This part closes a quadcopter's front arm from below and is also what the aircraft lands on. Datum in mm: hinge axis at motor height, x outward along the arm, y away from the folding side, z up.
- Upper half of the arm: 9.2 wide, joins at z -1. It has 1.0 dowels, 1.3 long, at (45.6, -2.3) and (45.6, 7.7), and takes screws 1.4 x 5 at (23.4, 2.7) and 1.2 x 4 at (59.6, 2.7).
- Hull: a 4.9 boss on the hinge axis; the face under the root is at z -2.9.
- Sprung nose of 0.8 radius: meets the root, radius 4.1, at 150° from the x axis when open and at 270° when folded. It must click in 0.5 deep.
- Motor: 7 diameter, axis y 2.7, z 0, from x 28.3 to 44.3; needs pressing upward and air.
- Lower rotor bush: 3 outside, 2 long, top at z -3.62, at (52.4, 2.7).
- Crown gear: turns on the same axis, 9.5 across, underside at z -3.15. Its shaft ends at z -5.3.
- Floor: z -28.9. The 59 g aircraft may fall 1 m.
- 50,000 a year.

Cover and leg in one ABS moulding save a joint at the place that hits the floor first. The leg stands under the rotor axis, so landing loads go straight into the pod. It tapers from 7.0 mm wide at the top to 5.2 mm at the foot and is a channel, open toward the hull and at the foot. The tool can draw straight down. The leg's walls are 1.1 to 1.3 mm thick at the foot but grow to between 2.4 and 2.6 mm under the pod, over twice the cover's 1.1 mm, so the top of the leg sets the cooling time and may show sinks.

A radius of 0.5 mm runs all round the leg where it meets the pod's underside, since a fall on the foot can start a crack in a sharp corner there. The leg and its radius reach 6.2 mm from the rotor axis, but the pod's chamfer leaves a flat of only 4.5 mm. The chamfer is therefore filled round the leg's outer end. It stays at the pod's flanks, where it clears the hull when the arm is folded.

The bush presses into a 2.97 mm seat with a closed end. Two flat pads stand 0.08 mm into the motor's space and push it up into its seat; three slots in each lower chamfer let air past it.

The root turns on the hull's boss with a 5.1 mm bore. Its rim has two V notches, 120° apart, with 40° flanks that the nose can climb under a firm push. Both screw heads lie sunk, and ribs tie the inner screw's boss to the root and the side walls.

The part in CadQuery (millimetres):

```python
"""Front right arm cover."""

import math
import cadquery as cq

DRAFT = 1  # degrees, on moulded walls; ribs and bores take less
THIN = 1.0  # walls of the gear pods
STOUT = 1.1  # walls of the arm covers
CLEAR_D = 1.6
SINK_D = 2.9
SMALL_CLEAR_D = 1.4
SMALL_SINK_D = 2.45
SINK_BOSS_D = 4.8
PIN_D = 1.0
PIN_PLAY = 0.1
FRONT_Z = 28.9
SWEEP, FOLD = 30, 120  # open arm from the cross axis; from open to folded
ARM_L, CRANK = 52.4, 2.7  # rotor axis from the hinge: along the arm, and across it
ARM_W, ARM_H, ARM_FLAT, ARM_SEAM = 9.2, 9.4, 4.0, -1.0
ROOT_R, ROOT_H, ROOT_KINK, SHOULDER = 4.1, 5.6, 8.3, 3.25
HUMP_X, HUMP_RAMP = 13, 1.2
POD_R, POD_BOTTOM, POD_BEVEL = 6.4, -5.8, 1.3
NUB_Z = -6.6
LUG_D = 2.9
LUG_PIN_L = 1.3
SIDE_LUG_X = 45.6
SIDE_LUG_Y = 5.0
SIDE_LUG_BOTTOM = -4.5
TIP_LUG_D = 4.5
TIP_LUG_R = 7.2
TIP_LUG_BOTTOM = -4.5
POD_SCREW_SEAT = -2.4  # the head lies sunk in the tip lug
VENTS, VENT_X, VENT_PITCH, VENT_W, VENT_Y, VENT_Z = 3, 30, 4.2, 1.0, 2.2, 2.3
LEG_TOP = (-1.8, 5.3, 7.0)  # from and to along the arm, about the rotor axis; width
LEG_FOOT = (-0.6, 3.9, 5.2)
LEG_ROOT_R, LEG_LAND_R = 0.5, 6.26  # the corner between leg and pod, where a fall would start a crack; the flat on which its radius runs out
PIVOT_BOSS_D = 4.9
PIVOT_PLAY = 0.2
ARM_SCREW_X, ARM_SCREW_SEAT = 23.4, -2.1
DETENT_R = 0.8
DETENT_DEEP = 0.5
DETENT_FLANK = 40
MOTOR_D = 7
MOTOR_L = 16
MOTOR_X = 44.3
PAD_TIGHT = 0.08  # the cover's pads spring against the motor
CROWN_BOTTOM = -3.15
THRUST_H = 0.45
BUSH_D = 3
BUSH_L = 2
BUSH_TIGHT = 0.03
OIL_FILM = 0.02  # the spindle is drawn down on its lower bush, where weight and tooth force put it


def tan(degrees):
    return math.tan(math.radians(degrees))


def polar(r, degrees, about=(0, 0)):
    return about[0] + r * math.cos(math.radians(degrees)), about[1] + r * math.sin(math.radians(degrees))


def rect(x0, x1, y0, y1, r=0):
    return [(x0, y0, r), (x1, y0, r), (x1, y1, r), (x0, y1, r)]


def plan(points, z=0, inset=0):
    """Wire of an outline with rounded corners at height z, drawn in by inset."""
    if sum(a[0] * b[1] - b[0] * a[1] for a, b in zip(points, points[1:] + points[:1])) < 0:
        points = points[::-1]
    corners = []
    for before, here, after in zip(points[-1:] + points[:-1], points, points[1:] + points[:1]):
        p = cq.Vector(here[0], here[1], z)
        u = (p - cq.Vector(before[0], before[1], z)).normalized()
        v = (cq.Vector(after[0], after[1], z) - p).normalized()
        inward = cq.Vector(-u.y - v.y, u.x + v.x, 0) * (1 / (1 + u.dot(v)))
        p = p + inward * inset
        turn = u.cross(v).z
        side = math.copysign(1, turn)
        if len(here) > 2 and here[2]:
            r = max(here[2] - side * inset, 0.2)
            reach, centre = r * abs(turn) / (1 + u.dot(v)), p + inward * (side * r)
            corners.append((p - u * reach, centre + (p - centre).normalized() * r, p + v * reach))
        else:
            corners.append((p,))
    edges = []
    for a, b in zip(corners, corners[1:] + corners[:1]):
        if len(a) == 3:
            edges.append(cq.Edge.makeThreePointArc(*a))
        edges.append(cq.Edge.makeLine(a[-1], b[0]))
    return cq.Wire.assembleEdges(edges)


def loft(wires):
    return cq.Workplane(obj=cq.Solid.makeLoft(wires, True))


def block(points, z0, z1, draft=DRAFT):
    """A drafted block. A negative draft widens it from z0, for ribs and pockets sized at their tip."""
    return loft([plan(points, z, abs(z - z0) * tan(draft)) for z in (z0, z1)])


def post(places, d, tip, root, draft=DRAFT):
    """Round posts or drafted holes, d across at the tip and wider toward the root."""
    height = abs(root - tip)
    cone = cq.Solid.makeCone(d / 2, d / 2 + height * tan(draft), height, cq.Vector(0, 0, 0), cq.Vector(0, 0, root - tip))
    return cq.Workplane("XY", origin=(0, 0, tip)).pushPoints(places).eachpoint(cone)


def pin(places, d, z0, z1):
    """Straight pins or holes."""
    return cq.Workplane("XY", origin=(0, 0, z0)).pushPoints(places).circle(d / 2).extrude(z1 - z0)


def turned(points, at=(0, 0)):
    """A profile (r, z) revolved about an upright axis."""
    upright = cq.Workplane("XZ", origin=(at[0], at[1], 0))
    profile = plan(points).moved(upright.plane.location)
    return upright.newObject([profile]).toPending().revolve(360, (0, 0, 0), (0, 1, 0))


ROTOR_AT = (ARM_L, CRANK)
SIDE_LUGS = [(SIDE_LUG_X, CRANK + side * SIDE_LUG_Y) for side in (-1, 1)]
TIP_LUG = [(ARM_L + TIP_LUG_R, CRANK)]
ARM_SCREW = [(ARM_SCREW_X, CRANK)]
INBOARD = 180 - SWEEP  # the way from the open arm's hinge to the middle of the hull
ROOT_TOP = ROOT_H / 2
THRUST_Z = CROWN_BOTTOM - THRUST_H
BUSH_Z = THRUST_Z - OIL_FILM - BUSH_L


def root_angles(inset=0):
    """Where the root's round tail meets the stop shoulder, and where it runs into the flank."""
    x, y = ROOT_KINK, CRANK - ARM_W / 2
    return (INBOARD - math.degrees(math.acos((SHOULDER - inset) / (ROOT_R - inset))),
            math.degrees(math.atan2(y, x) - math.acos(ROOT_R / math.hypot(x, y))))


def beam_sketch(z):
    """Wire of root and beam at height z."""
    inset = abs(z - ARM_SEAM) * tan(DRAFT)
    (start, end), half = root_angles(inset), ARM_W / 2 - inset
    shoulder = (tan(SWEEP) * (CRANK + half) - (SHOULDER - inset) / math.cos(math.radians(SWEEP)), CRANK + half)
    points = [polar(ROOT_R - inset, end), (ROOT_KINK - inset * 0.15, CRANK - half), (ARM_L, CRANK - half), (ARM_L, CRANK + half), shoulder, polar(ROOT_R - inset, start)]
    points = [cq.Vector(x, y, z) for x, y in points]
    lines = [cq.Edge.makeLine(a, b) for a, b in zip(points, points[1:])]
    tail = cq.Edge.makeThreePointArc(points[-1], cq.Vector(inset - ROOT_R, 0, z), points[0])
    return cq.Wire.assembleEdges([*lines, tail])


def hump(inset):
    """The chamfered underside of the beam, which houses the motor."""
    z0 = 0.5 * inset - ROOT_TOP
    half, flat = ARM_W / 2 - inset - abs(z0 - ARM_SEAM) * tan(DRAFT), ARM_FLAT / 2 - 0.35 * inset
    return loft([plan(rect(HUMP_X + 1.2 * inset, ARM_L - 2 * inset, CRANK - half, CRANK + half), z0),
                 plan(rect(HUMP_X + HUMP_RAMP + 1.2 * inset, ARM_L - 2 * inset, CRANK - flat, CRANK + flat), inset - ARM_H / 2)])


def pod(inset):
    """The lower half of the drum round the gears."""
    end = POD_BOTTOM + inset
    r, bevel = POD_R - inset, POD_BEVEL - 0.55 * inset
    waist = r - abs(end - ARM_SEAM) * tan(DRAFT)
    return turned([(0, ARM_SEAM), (r, ARM_SEAM), (waist, end + bevel, 1.2), (waist - bevel, end, 1.2), (0, end)], ROTOR_AT)


def lug(at, d, end, edge):
    return turned([(0, ARM_SEAM), (d / 2, ARM_SEAM), (d / 2 - abs(end - ARM_SEAM) * tan(DRAFT), end, edge), (0, end)], at)


# The room in the cover, open at the seam
low, high = CRANK - ARM_W / 2 + STOUT, CRANK + ARM_W / 2 - STOUT
room = (
    pod(THIN)
    .union(block(rect(HUMP_X + 1.2 * STOUT - 0.06, ARM_L - 2 * STOUT + 0.06, low, high), ARM_SEAM, 0.5 * STOUT - ROOT_TOP))
    .union(hump(STOUT))
)

# Two flat pads and two end stops for the motor, cut from the room
rear, front = VENT_X + VENT_PITCH / 2, VENT_X + 2.5 * VENT_PITCH
pads = (
    cq.Workplane("XY", origin=(0, CRANK, -5))
    .pushPoints([(rear, 0), (front, 0)])
    .rect(THIN, 10)
    .extrude(5 + PAD_TIGHT - MOTOR_D / 2)
)
stops = (
    cq.Workplane("XY", origin=(0, CRANK, -5))
    .pushPoints([(MOTOR_X - MOTOR_L - 0.1 - STOUT / 2, 0), (MOTOR_X + 0.1 + STOUT / 2, 0)])
    .rect(STOUT, 10)
    .extrude(2.5)
)
room = (
    room.cut(pads)
    .cut(stops)
    .cut(pin([ROTOR_AT], BUSH_D + 2 * THIN, -7, BUSH_Z + BUSH_L - 0.2))
    .cut(post(ARM_SCREW, SINK_BOSS_D, ARM_SEAM, -5))
    .cut(turned([(0, ARM_SEAM), (TIP_LUG_D / 2 - 0.12, ARM_SEAM), (TIP_LUG_D / 2 - 0.08, CROWN_BOTTOM), (TIP_LUG_D / 2 + 0.8, POD_BOTTOM), (0, POD_BOTTOM)], TIP_LUG[0]))
)
for outline in (rect(HUMP_X, ARM_SCREW_X, CRANK - STOUT / 2, CRANK + STOUT / 2), rect(ARM_SCREW_X - STOUT / 2, ARM_SCREW_X + STOUT / 2, CRANK - 5, CRANK + 5)):
    room = room.cut(block(outline, ARM_SEAM - 0.1, -5, draft=-0.6))  # ribs tie the boss to root and walls

cover = (
    loft([beam_sketch(ARM_SEAM), beam_sketch(-ROOT_TOP)])
    .union(hump(0))
    .union(pod(0))
    .union(lug(TIP_LUG[0], TIP_LUG_D, TIP_LUG_BOTTOM, 0.2))
)
for at in SIDE_LUGS:
    cover = cover.union(lug(at, LUG_D, SIDE_LUG_BOTTOM, 0.4))

vents = (
    cq.Workplane("XY", origin=(VENT_X + (VENTS - 1) * VENT_PITCH / 2, CRANK, -5))
    .rarray(VENT_PITCH, VENT_Y + ARM_W / 2 + 0.1, VENTS, 2)
    .rect(VENT_W, ARM_W / 2 + 0.1 - VENT_Y)
    .extrude(5 - VENT_Z)
)
bush_seat = pin([ROTOR_AT], BUSH_D - BUSH_TIGHT, BUSH_Z, 0)
cover = (
    cover.cut(room)
    .cut(vents)
    .cut(bush_seat)
    .cut(pin([(0, 0)], PIVOT_BOSS_D + PIVOT_PLAY, -4, 0))
)

apex = ROOT_R - DETENT_DEEP + DETENT_R * (1 - 1 / math.cos(math.radians(DETENT_FLANK)))
for turn in (0, FOLD):  # detent notches: open, folded
    notch = [polar(side * depth / tan(DETENT_FLANK), INBOARD + turn + 90, polar(apex + depth, INBOARD + turn)) for side, depth in ((-1, 0.15), (-1, 1), (1, 1), (1, 0.15))]
    cover = cover.cut(block(notch, -4, 0, draft=0))

cover = (
    cover.cut(post(ARM_SCREW, SINK_D, ARM_SCREW_SEAT, -ARM_H / 2 - 0.1))
    .cut(post(TIP_LUG, SMALL_SINK_D, POD_SCREW_SEAT, POD_BOTTOM, 0.6))
    .cut(pin(ARM_SCREW, CLEAR_D, -5, 0))
    .cut(pin(TIP_LUG, SMALL_CLEAR_D, -5, 0))
    .cut(post(SIDE_LUGS, PIN_D + PIN_PLAY / 2, ARM_SEAM - LUG_PIN_L - 0.3, ARM_SEAM, 0.6))
)

# The leg, a channel that is open toward the hull; its solid top closes the bush's seat
leg = loft([
    plan([(ARM_L + x0, CRANK - w / 2, 0.3), (ARM_L + x1, CRANK - w / 2 + 0.3, 1.2), (ARM_L + x1, CRANK + w / 2 - 0.3, 1.2), (ARM_L + x0, CRANK + w / 2, 0.3)], z)
    for (x0, x1, w), z in ((LEG_TOP, POD_BOTTOM + 0.9), (LEG_FOOT, -FRONT_Z))
])
leg = (
    leg.faces("<Z").edges().fillet(0.25)
    .cut(block(rect(ARM_L - 6, ARM_L + LEG_FOOT[1] - 1.1, CRANK - 1.3, CRANK + 1.3, 0.5), -FRONT_Z, NUB_Z, draft=0.6))
    .cut(bush_seat)
)

# fills the pod's chamfer round the leg's outer end, clear of the pod screw's head
land = (
    turned([(0, POD_BOTTOM), (LEG_LAND_R, POD_BOTTOM), (LEG_LAND_R + 0.03, -4), (5.9, -4), (5.1, -4.9), (0, -4.9)], ROTOR_AT)
    .intersect(block(rect(ARM_L + 2, ARM_L + 7, CRANK - 5, CRANK + 5), POD_BOTTOM - 0.1, -3.9, draft=-DRAFT))
    .cut(pin(TIP_LUG, SMALL_SINK_D + 0.2, POD_BOTTOM - 0.1, -3.9))
)

cover = cover.union(land).union(leg)
leg_root = cq.selectors.BoxSelector(
    (ARM_L + LEG_TOP[0] - 0.2, CRANK - LEG_TOP[2] / 2 - 0.2, POD_BOTTOM - 0.1),
    (ARM_L + LEG_TOP[1] + 0.2, CRANK + LEG_TOP[2] / 2 + 0.2, POD_BOTTOM + 0.1),
    boundingbox=True,
)
result = cover.edges(leg_root).fillet(LEG_ROOT_R)
```
